This open-topped case holds a toy drone's cell and charging board, slides into the tail and is released by hand. It carries a 19 × 48 × 10 mm pouch on 0.5 mm tape between 2 mm cushions, and an 18.6 × 16 × 0.8 mm board whose underside is 4.6 mm above the bay's floor. The bay is 22.1 mm wide and 13.8 mm high, less 1 mm for a lid. From its front stop: two plug blades enter 2.2 mm either side of centre, 8.4 mm up; a micro USB plug enters the left side at 6.8 mm, 3.2 mm up, with a lamp at 13 mm; forward-facing catches stand at 68.9 mm, 14 mm either side of centre and 5 to 10 mm up, inside walls at 15.1 mm; the frame ends at 72 mm. From 49 mm back, the bay's side walls are cut away up to 10.3 mm above its floor, which leaves room for latches beside the case. The 26 g pack must stay in after a 1.5 m drop. 100,000 a year.

The soft pouch needs a closed case, and a child needs a simple release. Moulded ABS gives 1 mm walls and springy latches in one piece. Without its latches the tray is 21.6 mm wide and 71.5 mm long, with 0.25 mm of play a side.

The cell lies at the rear, behind a bulkhead that keeps it off the board. Inner corners have 0.5 mm radii against cracking. Four ribs seat the board, and others guide its edges.

Each side has a latch arm 1.8 mm thick and 6.4 mm high, with a barb that hooks 0.8 mm behind the catch. A ribbed ear stands outside the frame, 21 mm from the root. Freeing the barb takes an estimated 3 to 5 N there, and 5 × 21 / 3.46 mm³ = 30 MPa at the root, which ABS stands. The arm meets the tray soon after the barb is free. That prevents overbending but leaves little travel to spare, so the release needs a test.

Slides form the blade slots in front and the socket and lamp windows in the left side.

CAD program (build123d, mm):

```python
"""Battery tray. Closed all round the cell. A bulkhead parts the cell from the board.

The front stop is at y = -20 and the bay's floor at z = 1; +y points to the tail and +x to the left.
"""

import math
from build123d import *

WALL = 1
DRAFT = 1
STRAP = [(11.6, WALL), (15.1, 5.8)]  # inside of the strap round the bay's mouth, (x, z)
TOOTH_X = 14
TOOTH_Y = 49
PACK_X, PACK_Y, PACK_Z, PACK_WALL, PACK_R = 10.8, (-20, 51.5), (WALL, 14.6), 1, 2.3
PACK_FILLET = PACK_WALL / 2  # where floor, walls and bulkhead meet
PACK_FLOOR, PACK_RIM = PACK_Z[0] + PACK_WALL, PACK_Z[1] - PACK_WALL
CELL_L = 48
CUSHION_T = 2
CELL_Y = PACK_Y[1] - PACK_WALL - CUSHION_T - CELL_L / 2
CELL_FRONT = CELL_Y - CELL_L / 2
BULKHEAD_Y, BULKHEAD_Z = CELL_FRONT - CUSHION_T, 10  # its rear face and its top
PACK_BOARD_Z, PACK_BOARD_T, PACK_BOARD_W, PACK_BOARD_L = 5.6, 0.8, 18.6, 16
PACK_BOARD_Y, PACK_BOARD_TOP = PACK_Y[0] + PACK_WALL + 0.4 + PACK_BOARD_L / 2, PACK_BOARD_Z + PACK_BOARD_T
BLADE_X = 2.2
BLADE_Z = 9.4
BLADE_W = 2.6
USB_Y, USB_W, USB_H = -13.2, 8.2, 3.2  # opening for a micro USB B plug
LAMP_Y, LAMP_W = -7, 1.6  # the charge lamp shines out beside it
ARM_X, ARM_T, ARM_Y, ARM_Z, ARM_ROOT = 12, 1.8, (34.4, 58), (4.6, 11), 5.8
BARB_Y = (45.6, TOOTH_Y - 0.4)
BARB_CATCH = 0.8
EAR_X, EAR_Y, EAR_RIDGES = 16.2, 53, 3
ARM_STOP_X = 10.25


def lean(height, angle=DRAFT):
    return height * math.tan(math.radians(angle))


def both(shape):
    """A feature of the left side and its twin on the right."""
    return [shape, shape.mirror(Plane.YZ)]


def block(x0, x1, y0, y1, start, end, taper=0.0, radius=0.0):
    """A box drawn at height start, with that corner radius; it narrows toward end by the taper, or widens if that is negative."""
    grow = lean(abs(end - start), max(-taper, 0))
    wide, narrow = (end, start) if taper < 0 else (start, end)
    size = (abs(x1 - x0) + 2 * grow, abs(y1 - y0) + 2 * grow)
    with BuildPart() as box:
        with BuildSketch(Plane(((x0 + x1) / 2, (y0 + y1) / 2, wide), x_dir=(1, 0, 0), z_dir=(0, 0, narrow - wide))):
            if radius:
                RectangleRounded(*size, radius + grow)
            else:
                Rectangle(*size)
        extrude(amount=abs(end - start), taper=abs(taper))
    return box.part


def lengthwise(points, y0, y1):
    """A cross section of (x, z) points, drawn out from y0 to y1."""
    with BuildPart() as prism:
        with BuildSketch(Plane.XZ.offset(-y0)):
            with BuildLine():
                Polyline(*points, close=True)
            make_face()
        extrude(amount=y1 - y0, dir=(0, 1, 0))
    return prism.part


def rounded_well(width, length, y, radius, start, end, taper=0.0):
    """A round-cornered block on the centre line."""
    return block(-width / 2, width / 2, y - length / 2, y + length / 2, start, end, taper, radius)


def pack_plan(wall, start, end, taper=0.0):
    """The battery's outline at its rim, less a wall."""
    return rounded_well(2 * (PACK_X - wall), PACK_Y[1] - PACK_Y[0] - 2 * wall, sum(PACK_Y) / 2, PACK_R - wall, start, end, taper)


def pack_block(wall):
    """The tray's outside, upright above the arms; with a wall, the room inside it."""
    with BuildPart() as body:
        add(pack_plan(wall, PACK_RIM if wall else ARM_Z[1], PACK_Z[0] + wall, 0.6))
        fillet(body.edges().group_by(Axis.Z)[0], PACK_FILLET + PACK_WALL - wall)
        if not wall:
            add(pack_plan(0, ARM_Z[1], PACK_RIM))
    return body.part


def pack_room():
    """The room inside the tray, less the bulkhead; all its corners are rounded."""
    with BuildPart() as room:
        add(pack_plan(PACK_WALL, PACK_RIM, PACK_FLOOR, 0.6))
        add(block(-PACK_X, PACK_X, BULKHEAD_Y - PACK_WALL, BULKHEAD_Y - 0.07, BULKHEAD_Z, PACK_FLOOR - 0.2, -0.5), mode=Mode.SUBTRACT)
        on_floor = lambda edge: edge.center().Z < PACK_FLOOR + 0.1
        at_bulkhead = lambda edge: abs(edge.center().Y - BULKHEAD_Y) < 2 * PACK_WALL and edge.center().Z < BULKHEAD_Z - 1
        fillet([e for e in room.edges() if on_floor(e) or at_bulkhead(e)], PACK_FILLET)
    return room.part


def pack_openings():
    """For the plug's two blades in front; for the charging socket and its lamp in the left side."""
    blades = both(block(BLADE_X - 0.9, BLADE_X + 0.9, PACK_Y[0] - 1, PACK_Y[0] + 1.2, BLADE_Z - BLADE_W / 2 - 0.4, BLADE_Z + BLADE_W / 2 + 0.4))
    side = [block(PACK_X - 1.2, PACK_X + 1, y - width / 2, y + width / 2, PACK_BOARD_Z + 0.2 - height, PACK_BOARD_Z + 0.2) for y, width, height in ((USB_Y, USB_W, USB_H), (LAMP_Y, LAMP_W, LAMP_W))]
    return blades, side


def latch_arm():
    """The left arm: a root on the tray's wall, a barb with a ramp, and a ridged ear that stands behind the frame."""
    (root, end), outer, tip = ARM_Y, ARM_X + ARM_T, TOOTH_X + BARB_CATCH
    pitch = (end - EAR_Y - 1.4) / EAR_RIDGES
    ridges = [point for k in range(EAR_RIDGES) for point in ((EAR_X - 0.4, end - pitch * (EAR_RIDGES - k)), (EAR_X, end - pitch * (EAR_RIDGES - k - 0.5)))]
    outline = [(PACK_X - 0.6, root - ARM_ROOT), (outer, root - 1.5), (outer, BARB_Y[0]), (tip, BARB_Y[1] - 0.5), (tip, BARB_Y[1]), (outer, BARB_Y[1]), (outer, EAR_Y - 0.4),
               *ridges, (EAR_X - 0.4, end), (EAR_X - 1.8, end), (EAR_X - 1.8, EAR_Y + 2.6), (ARM_X, EAR_Y + 0.4), (ARM_X, root), (PACK_X - 0.6, root)]
    with BuildPart() as arm:
        with BuildSketch(Plane.XY.offset(ARM_Z[1])) as top:
            Polygon(*outline, align=None)
            fillet(top.vertices().sort_by_distance((ARM_X, root, 0))[0], 0.6)
        extrude(amount=ARM_Z[0] - ARM_Z[1], taper=0.6)
        add(lengthwise([(outer - 0.2, ARM_Z[0] - 0.1), (tip + 0.3, ARM_Z[0] - 0.1), (tip + 0.3, STRAP[1][1] + 0.6)], BARB_Y[0] - 0.5, BARB_Y[1] + 0.5), mode=Mode.SUBTRACT)  # clears the strap's slope
    return arm.part


front, rear = PACK_BOARD_Y - PACK_BOARD_L / 2, PACK_BOARD_Y + PACK_BOARD_L / 2
blades, side = pack_openings()
with BuildPart() as tray:
    add(pack_block(0))
    add(both(latch_arm()))
    add(both(block(ARM_STOP_X - 1.1, ARM_STOP_X, PACK_Y[1] - 1.6, EAR_Y + 0.2, *ARM_Z[::-1], 0.6)))  # each arm's stop
    add(pack_room(), mode=Mode.SUBTRACT)
    for x in (-5, 5):  # the board's seats
        add(block(x - 0.45, x + 0.45, front - 0.8, front + 0.5, PACK_BOARD_Z, PACK_FLOOR - 0.3, -0.6))
        add(block(x - 0.45, x + 0.45, rear - 0.8, rear + 0.8, PACK_BOARD_Z, PACK_FLOOR - 0.3, -0.6))
    for y in (front + 0.75, rear - 1.6):  # and its guides
        add(both(block(PACK_BOARD_W / 2 + 0.15, PACK_X - 0.6, y - 0.45, y + 0.45, PACK_BOARD_TOP, PACK_FLOOR + 0.1, -0.6)))
    add([*blades, *side], mode=Mode.SUBTRACT)

result = tray.part
```
